Beside a robot's lower arm hangs a spring balancer, and this is its outer body. Inside, a piston 186 mm across travels about 220 mm and squeezes two nested coil springs, the larger 182 mm across, against the lower end piece. The upper end piece hangs from the elbow pin. Your part ties the two end pieces together, so it carries the full spring force, up to 10 kN in tension.

Measured from the elbow pin's axis down the can, the shoulders of the end pieces lie at 73 and 645 mm. Their spigots will be turned to suit your bore. The arm's flank is 110 mm from the can's centre line. The balancer is never opened in service. It works in oil mist and takes the odd knock. Quantity: 3,000 a year.

The piston and the arm's flank set the diameter between them. A 200 × 4 mm tube has a 192 mm bore, which leaves 3 mm round the piston and 5 mm round the larger spring. Outside, it stays 10 mm clear of the arm.

Strength doesn't decide the wall. The section is π × 196 × 4 = 2,460 mm², so 10 kN gives only 4 MPa. The 4 mm is there for knocks and for a sound weld to the end pieces, which suits a can that is never opened. S355 welds readily.

The tube is sawn square to 572 mm, the distance between the shoulders. It needs no holes and no machining inside, because the piston doesn't run on the wall. It is painted after welding.

The model, in build123d:

```python
"""Can tube."""

import math
from build123d import *

PZ = (0, 0, 1)
PITCH = {3: 0.5, 4: 0.7, 5: 0.8, 6: 1, 8: 1.25, 10: 1.5, 12: 1.75, 16: 2, 20: 1.5, 35: 1.5, 36: 3}  # fine threads from M20 on
FLAT_HEAD = 11.2  # ISO 10642 M5
LEAD_IN = 0.5  # chamfer on turned edges


def heading(place, way):
    return tuple(round(v, 9) for v in (place * Pos(way)).position - place.position)


def facing(point, way, x=None):
    return Plane(origin=point, x_dir=x, z_dir=way).location


CAN_D = 200
CAN_WALL = 4
CAN_TOP = 63
CAN_END = 655
CAP_LIP = 10


def outline(corners):
    """A face through corners (x, y) or (x, y, radius)."""
    stations = []
    for k, corner in enumerate(corners):
        here = Vector(*corner[:2])
        if len(corner) == 2:
            stations.append([here])
            continue
        back, on = ((Vector(*c[:2]) - here).normalized() for c in (corners[k - 1], corners[(k + 1) % len(corners)]))
        half = math.acos(back.dot(on)) / 2
        reach = corner[2] / math.tan(half)
        stations.append([here + back * reach, here + (back + on).normalized() * corner[2] * (1 / math.sin(half) - 1), here + on * reach])
    return joined(stations)


def joined(stations):
    edges = []
    for here, following in zip(stations, stations[1:] + stations[:1]):
        if len(here) == 3:
            edges.append(Edge.make_three_point_arc(*here))
        elif len(here) > 3:
            edges.append(Edge.make_spline(here))
        if (following[0] - here[-1]).length > 1e-6:
            edges.append(Edge.make_line(here[-1], following[0]))
    face = Face(Wire(edges))
    return face if face.normal_at().Z > 0 else -face


def spin(profile, place=Location(), mode=Mode.ADD):
    """Revolves corners (r, z) or (r, z, radius) about the Z axis of place."""
    return revolve(place * Plane.XZ.location * outline(profile), Axis(place.position, heading(place, PZ)), mode=mode)


def tap_drill(cut):
    """Diameter and full depth of the hole under a thread."""
    return round((cut.d - PITCH[cut.d]) * 20) / 20, cut.depth + 2 * PITCH[cut.d]


def machine(cuts):
    """Takes the holes out of the part that is being built."""
    tools = []
    for cut in cuts:
        r = cut.d / 2
        profile = [(0, 0), (r, 0), (r, cut.depth), (0, cut.depth)]
        if cut.kind in ("tap", "ream"):
            d, deep = tap_drill(cut) if cut.kind == "tap" else (round(cut.d) - 0.25, cut.depth + 1)
            profile[3:] = [(d / 2, cut.depth), (d / 2, deep), (0, deep + 0.3 * d)]
        elif cut.kind == "seat":
            profile[1:2] = [(r + LEAD_IN, 0), (r, LEAD_IN)]
        elif cut.kind == "spot":
            profile[3] = (0, cut.depth + 0.3 * cut.d)
        elif cut.kind == "countersunk":
            profile[1:2] = [(FLAT_HEAD / 2, 0), (r, FLAT_HEAD / 2 - r)]
        tools.append(facing(cut.at, cut.way) * Solid.revolve(Plane.XZ.location * outline(profile), 360, Axis.Z))
    if tools:
        add(tools, mode=Mode.SUBTRACT)


d = CAN_D
bore = CAN_D - 2 * CAN_WALL
z0 = CAN_TOP + CAP_LIP
z1 = CAN_END - CAP_LIP
cuts = ()

with BuildPart() as piece:
    spin([(bore / 2, z0), (d / 2, z0), (d / 2, z1), (bore / 2, z1)])
    machine(cuts)

result = piece.part
```
